- The well in a robot vacuum cleaner that the dust bin drops into and lifts out of. It joins the bin to two air ducts ahead of it.
- Datum: top of the chassis floor, over the wheel axle; y forward, z up.
- Bin: underside at z 2.5, with a moulding stub up to 0.7 mm high at y −12. At its base it is 184 mm wide, its rear at y −35.7. Catches, which span y −11 to 11, widen it to 197 mm. Its front leans 11.5° forward from y 33.8 at z 2.5.
- Seal: 3 mm foam on the chamber, squeezed to 2.2 mm; about 8 N.
- Ports: 60 × 15 mm at z 19.6, to a foam-sealed duct; 38 × 18 mm at z 46.6, where a duct end of 41.6 × 21.6 mm is welded in.
- Roof plate: underside at z 60.5, rising 1.2° forward.
- Screws: 2.9 mm, from below, x ±70, y −42.
- Cables pass outside x ±104.5.
- 100,000 a year.

The bin moves straight up, so its front seal must not scrape. I give the front wall the bin's 11.5° lean. The bin then wedges the foam shut as it lands, and frees it after 0.8 / sin 11.5° = 4 mm of lift.

The loads are only the foam's 8 N and the bin's weight, so ABS walls of 2.5 mm are enough. Inside it is 202 mm wide, to pass the catches. That would leave the bin's base loose by 9 mm on each side, so two ribs on each flank, at y ±19, guide it with 0.4 mm of play. They stand clear of the catches, and their tops slope to lead the bin in.

Both ports are cut level through the leaning wall, so one slide in the mould forms them. Two lugs behind the rear wall take the screws. The floor has a pocket 10 mm across and 0.7 mm deep for the bin's stub, so the bin sits flat. The top edge follows the roof plate's slope.

The part in CadQuery (millimetres):

```python
"""Bin chamber. The origin lies on the ground under the middle of the wheel axle; the brief's z 0, the top of the chassis floor, is PAN_TOP here, 11 mm up."""

import math
import cadquery as cq

SHELL = 3  # chassis, top shell and decks
THIN = 1.8
DRAFT = 1
LEAST_DRAFT = 0.6
GATE_POCKET = (10, 0.7)  # across, deep: where a gate lies on a seating face, its vestige stands free in the seat
PILOT = 2.3
BOSS = 6.8
FAR = 200  # beyond the robot
NOSE_UP = 1.2
PLATE_Z = 74.5
FLOOR_Z = 8
PAN_TOP = FLOOR_Z + SHELL
CHAMBER_HALF, CHAMBER_REAR, CHAMBER_FRONT, CHAMBER_WALL, SLANT = 101, -36, 36, 2.5, 11.5
BIN_Z = PAN_TOP + CHAMBER_WALL
BIN_RIM = 43.5
BIN_HALF = 92
GUIDE_RIB_Y = 19
PORTS = [(17.5, 60, 15), (45, 38, 18)]  # (up the wall, width, height)
CHAMBER_SCREWS = [(-70, -42), (70, -42)]
CUP_GATE = (0, -12)
PORT_WALL = cq.Plane(
    origin=(0, CHAMBER_FRONT, BIN_Z),
    xDir=(1, 0, 0),
    normal=(0, -math.cos(math.radians(SLANT)), math.sin(math.radians(SLANT))),
)
EYE_D = 25


def tan(degrees):
    return math.tan(math.radians(degrees))


def wall_y(z, inset=0):
    """Where the slanted front of the bin chamber lies at that height."""
    return CHAMBER_FRONT + (z - BIN_Z) * tan(SLANT) - inset / math.cos(math.radians(SLANT))


def rounded(width, height, r):
    return cq.Sketch().rect(width, height).vertices().fillet(r)


def round_floor(body, r):
    """With the rim of its lowest face rounded."""
    return body.faces("<Z").edges().fillet(r)


def pilot(x, y, d, mouth, floor, lead=0.3):
    """The hole in which a screw forms its thread, with a lead-in at its mouth."""
    return (
        cq.Workplane("XZ")
        .polyline([
            (0, mouth),
            (d / 2 + lead, mouth),
            (d / 2, mouth + lead),
            (d / 2 - (floor - mouth) * tan(LEAST_DRAFT), floor),
            (0, floor),
        ])
        .close()
        .revolve(360, (0, 0, 0), (0, 1, 0))
        .translate((x, y, 0))
    )


def wedge(half, rear, inset, z0, z1, r):
    """A tub whose front lies inset behind the chamber's slanted wall; half and rear hold at the bin's floor."""
    sections = []
    for z in (z0, z1):
        flare = (z - BIN_Z) * tan(LEAST_DRAFT)
        back, front = rear - flare, wall_y(z, inset)
        section = rounded(2 * (half + flare), front - back, r)
        sections.append(section.moved(cq.Location((0, (back + front) / 2, z))))
    return cq.Workplane("XY").placeSketch(*sections).loft(ruled=True)


def port(k, y0, y1, grow=0):
    """Cut level through the slanted wall."""
    up, wide, high = PORTS[k]
    z = PORT_WALL.toWorldCoords((0, up, 0)).z
    return (
        cq.Workplane("XZ", origin=(0, y1, z))
        .sketch()
        .rect(wide + 2 * grow, high + 2 * grow)
        .vertices()
        .fillet(3 + grow)
        .finalize()
        .extrude(y1 - y0, taper=LEAST_DRAFT)
    )


BARB_Z = BIN_RIM - 14
DUCT = cq.Plane(
    origin=PORT_WALL.toWorldCoords((0, PORTS[1][0], -CHAMBER_WALL)),
    xDir=(1, 0, 0),
    normal=PORT_WALL.zDir * -1,
)
DUCT_MOUTH, DUCT_RISE = (44, EYE_D), 2.2  # its mouth lies so far above its axis, in line with the impeller's eye


def funnel(grow, z0=-CHAMBER_WALL):
    """The upper duct's passage along its own axis, or its outside."""
    sections = []
    for z, rise, (wide, high) in ((z0, 0, PORTS[1][1:]), (51, DUCT_RISE, DUCT_MOUTH)):
        section = rounded(wide + 2 * grow, high + 2 * grow, 3 + grow)
        sections.append(section.moved(cq.Location((0, -rise, z))))
    return cq.Workplane("XY").placeSketch(*sections).loft(ruled=True)


t = CHAMBER_WALL
chamber = round_floor(wedge(CHAMBER_HALF + t, CHAMBER_REAR - t, -t, PAN_TOP, 76, 7 + t), 1.5 * t)

# screw bosses behind the rear wall
above_pan = cq.Workplane("XY").box(2 * FAR, 2 * FAR, FAR, centered=(True, True, False)).translate((0, 0, PAN_TOP))
for x, y in CHAMBER_SCREWS:
    boss = (
        cq.Workplane("XZ", origin=(x, CHAMBER_REAR + t, PAN_TOP + 4.2))
        .rect(BOSS, 10.4)
        .extrude(BOSS / 2 - y + CHAMBER_REAR + t, taper=DRAFT)
        .intersect(above_pan)
    )
    chamber = chamber.union(boss)

# the inside, the leaning top and the ports
top = (
    cq.Workplane("XY")
    .box(2 * FAR, 2 * FAR, 20 + SHELL, centered=(True, True, False))
    .translate((0, 0, -SHELL))
    .rotate((0, 0, 0), (1, 0, 0), NOSE_UP)
    .translate((0, 0, PLATE_Z))
)
duct_end = funnel(THIN + 0.03, -CHAMBER_WALL - 0.2).intersect(
    cq.Workplane("XY").box(2 * FAR, 2 * FAR, 9.5, centered=(True, True, False)).translate((0, 0, -9))
)
chamber = (
    chamber.cut(round_floor(wedge(CHAMBER_HALF, CHAMBER_REAR, 0, BIN_Z, 77, 7), t / 2))
    .cut(top)
    .cut(port(0, 35, 60))
    .cut(port(1, 42, 60, THIN + 0.1))
    .cut(cq.Workplane(obj=duct_end.val().moved(DUCT.location)))
)

gate_d, gate_deep = GATE_POCKET
gate_pocket = cq.Solid.makeCone(
    gate_d / 2, gate_d / 2 - gate_deep, gate_deep, cq.Vector(*CUP_GATE, BIN_Z), cq.Vector(0, 0, -1)
)
chamber = chamber.cut(cq.Workplane(obj=gate_pocket))

lead_in = (
    cq.Workplane("XY")
    .box(40, 2 * FAR, 20, centered=(True, True, False))
    .rotate((0, 0, 0), (0, 1, 0), -55)
    .translate((BIN_HALF + 1, 0, BARB_Z + 3))
)
rib_x0, rib_x1 = BIN_HALF + 0.4, CHAMBER_HALF + 1
for y in (-GUIDE_RIB_Y, GUIDE_RIB_Y):
    rib = (
        cq.Workplane("XY", origin=((rib_x0 + rib_x1) / 2, y, BIN_Z - 1))
        .rect(rib_x1 - rib_x0, 1.8)
        .extrude(BIN_RIM - 3 - (BIN_Z - 1), taper=LEAST_DRAFT)
        .cut(lead_in)
    )
    chamber = chamber.union(rib).union(rib.mirror("YZ"))  # they centre the bin

for x, y in CHAMBER_SCREWS:
    chamber = chamber.cut(pilot(x, y, PILOT, PAN_TOP, PAN_TOP + 8))

result = chamber
```
